An air cylinder's piston is built from two halves clamped on the rod. This is the rod-side half; 20,000 a year.

Zero is the face behind its end pad, plus toward the rod tip. The rod's 7.96 mm shoulder presses at +21, and its 6 mm pin runs right through. The pad is 19 x 8.2 x 2 mm and elastic. The cylinder's cap has a 9.6 mm recess with a 9 mm cushion seal, which this half must close over the last 15 mm of travel.

Behind zero come a 20 x 14 x 2.8 cup seal, then one end of the seat of a guide band (17.6 mm inside, 5.9 wide). The other half's face is at -10.85, with an 11.8 mm socket whose floor is at -12.85. A ring magnet, 17 x 12 x 4, goes between the halves. A 6 x 1 O-ring seals the pin at the socket floor.

The bore is 20 mm. Clamp load is 2080 N, stop blows 1500 N.

The clamp load must go through metal and never through the plastic-bonded magnet. So a hub, 11.77 mm across, passes through the magnet and bottoms in the socket at -12.85. That leaves 4.2 mm between the halves for a 4 mm magnet.

All features are round, which makes this a turned piece in 6061-T6. A 9 mm boss runs out to the rod shoulder, with a slender lead 1.4 mm long to open the cushion seal. Its root has an 8.2 mm groove that the pad snaps into.

The shoulder bears on about 15.5 mm² of boss. Clamp load and blow together are at most 3580 N, or 231 MPa, under the alloy's yield of about 276 MPa. It is the tightest spot in the piece.

The lands are 19.2 and 19.4 mm, clear of the 20 mm bore. A pocket in the hub's end squeezes the O-ring to 0.8 mm.

The model, in CadQuery:

```python
"""Front piston half."""

import cadquery as cq

BORE = 20
STROKE = 125
STROKE_OVER = 0.5  # the piston runs this much further, so that every cylinder lies within ISO 6432's +1.5 / 0
BARREL_L = STROKE + 36
EDGE = 0.3
OVERLAP = 1  # a step in a turned outline lies this far inside the groove that removes it
FIT = 0.03  # comes off a shaft that is pushed into its seat
SPIGOT_L = 7
RING_GAP = 0.8
RING_GROOVE_W = 1.3
PIN_D = 6
PAD_BORE = 8.2
PAD_T = 2
PAD_GROOVE_W = 2.15
BOSS_D, BOSS_L, BOSS_LEAD = 9, 21, (0.5, 1.4)
FLANGE_D, FLANGE_L = 19.2, 1.5
CUP_GROOVE_D, CUP_GROOVE_W = 14, 3.15
PISTON_D = 19.4
BAND_SEAT_D = 17.6
BAND_SEAT_L = 1
MAGNET_T = 4
MAGNET_PLAY = 0.2
HUB_D, SOCKET_L = 11.8, 2
RING_LEAD = 0.2  # into the room of the rod's O-ring
TRAVEL = STROKE + STROKE_OVER
PISTON_L = BARREL_L - 2 * SPIGOT_L - TRAVEL - 2 * PAD_T
HALF_L = (PISTON_L - MAGNET_T - MAGNET_PLAY) / 2
HUB_L = MAGNET_T + MAGNET_PLAY + SOCKET_L


def section(points):
    """Half a section through the Z axis, from (radius, z) corners."""
    return cq.Workplane("XZ").polyline(points).close()


def ring_section(d1, d2, z1, z2):
    """The section of a groove or a bore."""
    return section([(d1 / 2, z1), (d2 / 2, z1), (d2 / 2, z2), (d1 / 2, z2)])


def half_outline():
    """A piston half before grooving, from the boss's tip to the magnet's face; z = 0 is under the pad."""
    (across, along), land = BOSS_LEAD, BAND_SEAT_L - HALF_L
    return [(BOSS_D / 2 - across, BOSS_L), (BOSS_D / 2, BOSS_L - along), (BOSS_D / 2, 0), (FLANGE_D / 2 - EDGE, 0), (FLANGE_D / 2, -EDGE),
            (FLANGE_D / 2, -FLANGE_L - OVERLAP), (PISTON_D / 2, -FLANGE_L - OVERLAP), (PISTON_D / 2, land), (BAND_SEAT_D / 2, land), (BAND_SEAT_D / 2, -HALF_L)]


def hub_outline():
    r, end = (HUB_D - FIT) / 2, -HALF_L - HUB_L
    return [(r, -HALF_L), (r, end + EDGE), (r - EDGE, end)]


def ring_room_outline():
    r, end = PIN_D / 2 + RING_GAP, -HALF_L - HUB_L
    return [(r + RING_LEAD, end), (r, end + RING_LEAD), (r, end + RING_GROOVE_W)]


def piston_half():
    return (
        section([(0, BOSS_L), *half_outline(), (0, -HALF_L)]).revolve(360, (0, 0, 0), (0, 1, 0))
        .cut(ring_section(PAD_BORE, BORE, 0, PAD_GROOVE_W).revolve(360, (0, 0, 0), (0, 1, 0)))
        .cut(ring_section(CUP_GROOVE_D, BORE, -FLANGE_L - CUP_GROOVE_W, -FLANGE_L).revolve(360, (0, 0, 0), (0, 1, 0)))
    )


end = -HALF_L - HUB_L
hub = section([(0, -HALF_L), *hub_outline(), (0, end)]).revolve(360, (0, 0, 0), (0, 1, 0))
# room for the O-ring
ring_room = section([(0, end), *ring_room_outline(), (0, end + RING_GROOVE_W)]).revolve(360, (0, 0, 0), (0, 1, 0))

result = (
    piston_half()
    .union(hub)
    .faces(">Z").workplane(origin=(0, 0, BOSS_L))
    .cskHole(PIN_D, PIN_D + 2 * EDGE, 90)
    .cut(ring_room)
)
```
